The outer panel of a drone's wing needs a cover on one face, from the nose line to the trailing edge.

Stations are from the wing's centre, chord positions from the nose:
- Outer contour: tangent arcs of radius 12, 70, 370 and 1,250 mm turning 54, 20, 16 and 8°, then a straight to the chord line.
- The centre panel's cover ends at 599.8 mm; the drive unit's wall stands at 1,200 mm.
- A tip fitting, thicker than the wing, fills 35 to 327 mm of chord from station 1,164 outward.
- Ribs at 602, 787, 974 and 1,156 mm, and stringers at 157, 237, 310 and 380 mm of chord, lie 0.5 mm under the contour.
- Strips inside the nose and the trailing edge, also 0.5 mm under the contour, are glued to both covers and join them.
- Landing twists the wing with 300 N m. Both covers enclose 21,100 mm² and carry it.
- Outdoor use in rain; mass matters.
- Forty pieces a year.

The contour curves in one direction only, so a flat blank can be laser-cut and rolled arc by arc, with no mould. I choose 5052-H32 sheet, 0.4 mm thick, which leaves 0.1 mm for glue over ribs and stringers. Paint protects it.

The twist gives 300,000 / (2 × 21,100 × 0.4) = 18 MPa of shear. That is low for the metal, but so thin a sheet may wrinkle between its supports. A loaded test panel must show whether it springs back.

The blank runs from station 600.2 to 1,199.5, so it touches neither the next cover nor the drive unit. A notch clears the tip fitting by 0.3 mm along the span and 0.5 mm along the chord. In front of and behind the fitting, the skin carries on to the tip and closes the section there.

The model, in build123d:

```python
"""Upper outer skin left.

Z is the station from the wing's centre. The nose is at X = 1335, so a chord position is 1335 - X. The skin lies on the -Y side of the chord plane.
"""

import math
from build123d import *

SPAN = 2540  # between rotor axes
LEADING_X = 1335
FOIL = [(12, 54), (70, 20), (370, 16), (1250, 8)]  # radius and turn of each arc from the nose; a straight follows
SKIN_T = 0.4
UPPER_SPLIT, LOWER_SPLIT = 600, 480  # centre panel to outer panel
SHOE_X = (1008, 1300)
SHOE_H = 36
NAC_W = 140
TIP_Y = (SPAN - NAC_W) / 2
Y = Vector(0, 1, 0)
Z = Vector(0, 0, 1)
BOTH = (1, -1)


def sin(a):
    return math.sin(math.radians(a))


def cos(a):
    return math.cos(math.radians(a))


def tan(a):
    return math.tan(math.radians(a))


def mean(pair):
    return (pair[0] + pair[1]) / 2


def extent(pair):
    return pair[1] - pair[0]


def band(xs, ys=(-500, 500), mode=Mode.ADD):
    """A rectangle between limits, in the open sketch."""
    with Locations((mean(xs), mean(ys))):
        Rectangle(abs(extent(xs)), abs(extent(ys)), mode=mode)


def arcs(start, slope, steps, inset=0.0, way=-1):
    """Tangent arcs that crown over from a slope, each as three points, and the slope at their end."""
    (x, y), out = start, []
    for r, turn in steps:
        cx, cy = x + way * r * sin(slope), y - r * cos(slope)
        out.append([(cx - way * (r - inset) * sin(a), cy + (r - inset) * cos(a)) for a in (slope, slope - turn / 2, slope - turn)])
        slope -= turn
        x, y = cx - way * r * sin(slope), cy + r * cos(slope)
    return out, slope


def foil_line(inset=0.0):
    """The arcs of one side of the aerofoil, and where its straight meets the chord."""
    bows, slope = arcs((LEADING_X, 0), 90, FOIL, inset)
    x, y = bows[-1][-1]
    return bows, (x + y / tan(slope), 0)


def handed(part, hand, about=Plane.XZ):
    if hand > 0:
        return part
    with BuildPart() as other:
        add(part)
        mirror(about=about, mode=Mode.REPLACE)
    return other.part


def skin_tail():
    """Inner and outer corner of a skin's trailing edge."""
    x, slope = foil_line(SKIN_T)[1][0], sum(turn for _, turn in FOIL) - 90
    return (x, 0), (x - SKIN_T * sin(slope), SKIN_T * cos(slope))


def skin(plan):
    """One side of a panel, trimmed to its plan (x, z)."""
    with BuildPart() as sheet:
        with BuildSketch():
            with BuildLine():
                for inset, tail in zip((SKIN_T, 0), skin_tail()):
                    bows = foil_line(inset)[0]
                    for bow in bows:
                        ThreePointArc(*bow)
                    Line(bows[-1][-1], tail)
                Line(*skin_tail())
                Line((LEADING_X, 0), (LEADING_X - SKIN_T, 0))
            make_face()
        extrude(amount=SPAN / 2, dir=Z, both=True)
        extrude(Plane.XZ * plan, amount=60, dir=Y, both=True, mode=Mode.INTERSECT)
    return sheet.part


CHORD = (860, LEADING_X + 5)
NOTCH = (SHOE_X[0] - 0.5, SHOE_X[1] + 0.5)


def outer_plan(split):
    with BuildSketch() as plan:
        band(CHORD, (split + 0.2, TIP_Y - 0.5))
        band(NOTCH, (TIP_Y - SHOE_H - 0.3, TIP_Y), Mode.SUBTRACT)
    return plan.sketch


def make_outer_skin(split, hand):
    return handed(skin(outer_plan(split)), hand)


upper_right, upper_left, lower_right, lower_left = [make_outer_skin(split, hand) for split in (UPPER_SPLIT, LOWER_SPLIT) for hand in BOTH]

result = upper_left
```
